When a robot loses power, this part rises and catches a star wheel on the motor shaft. A spring lifts it; a solenoid's rod, Ø2.5, pushes it down from above.

Heights are from the end shield's face, on the part's own axis:
- star: z = 3.2 to 4.72; four arms, tips 1.5 mm wide, flanks opening 24° a side toward the root. In the tightest joint the tips run at 35 mm radius and the part stands at 38 mm.
- guide bush: hardened, bore 5, z = 5.2 to 13.2
- free room below the bush: Ø15
- spring: inside Ø4.6, in a pocket in the shield; pushes with 1.3 N raised, 2.6 N lowered, when it ends at z = 0.4
- rod's tip when lowered: z = 12.6
- travel: 2.5 mm

The arm's straight flank must strike it, not the tip's corner. Worst blow: 1.8 kN sideways. Make 9,000 a year.

A round part that slides and takes blows: turned from C45, hardened, and ground where it slides.

The catching is done by a Ø14 head. It overlaps the arms by 4 mm and meets their flank about 0.6 mm inside the tip. A Ø10 head would meet the corner. The head is 2.3 mm thick: lowered, its top lies at z = 2.7, 0.5 mm under the star; raised, it spans 2.9 to 5.2 and covers the star's full thickness.

The stem is Ø4.96, so it slides in the bush with 0.04 mm of play. It ends 12.2 mm above the head's underside, where the rod expects it, and at least 7.4 mm of it stays in the bush.

Raised, the blow lands only 1.24 mm below the bush: 1,800 x 1.24 / 12 = 186 MPa of bending. A longer neck would raise this in proportion.

Underneath, a spigot Ø4 x 2 centres the spring.

CAD program (build123d, mm):

```python
"""Brake pin."""

from functools import cache
from build123d import *

LEAD_IN, EDGE_BREAK = 0.5, 0.3
PIN_D = 5
PIN_LENGTH = 12.2
PIN_HEAD_D = 14
PIN_HEAD = 2.3
PIN_SPIGOT = (4, 2)


def chamfered(points):
    """The corners of a half section; a third number chamfers its corner."""
    out = []
    for before, point, after in zip(points[-1:] + points[:-1], points, points[1:] + points[:1]):
        here = Vector(*point[:2])
        cut = [here + (Vector(*p[:2]) - here).normalized() * point[2] for p in (before, after)] if len(point) > 2 else [here]
        out += [(p.X, p.Y) for p in cut]
    return out


def half_section(points, radius=0):
    """The sketch of (r, z) points to revolve about z; radius rounds the corners that lie off the axis."""
    with BuildSketch(Plane.XZ) as sketch:
        Polygon(*chamfered(points), align=None)
        if radius:
            fillet([v for v in sketch.vertices() if v.X > 0], radius)
    return sketch.sketch


def brake_pin_profile():
    """z = 0 is the head's underside; a spigot under it centres the spring."""
    r, (spigot_d, spigot) = (PIN_D - 0.04) / 2, PIN_SPIGOT
    return [(0, -spigot), (spigot_d / 2, -spigot, LEAD_IN), (spigot_d / 2, 0), (PIN_HEAD_D / 2, 0), (PIN_HEAD_D / 2, PIN_HEAD), (r, PIN_HEAD),
            (r, PIN_LENGTH, EDGE_BREAK), (0, PIN_LENGTH)]


@cache
def make_brake_pin():
    with BuildPart() as part:
        revolve(half_section(brake_pin_profile()), Axis.Z)
    return part.part


result = make_brake_pin()
```
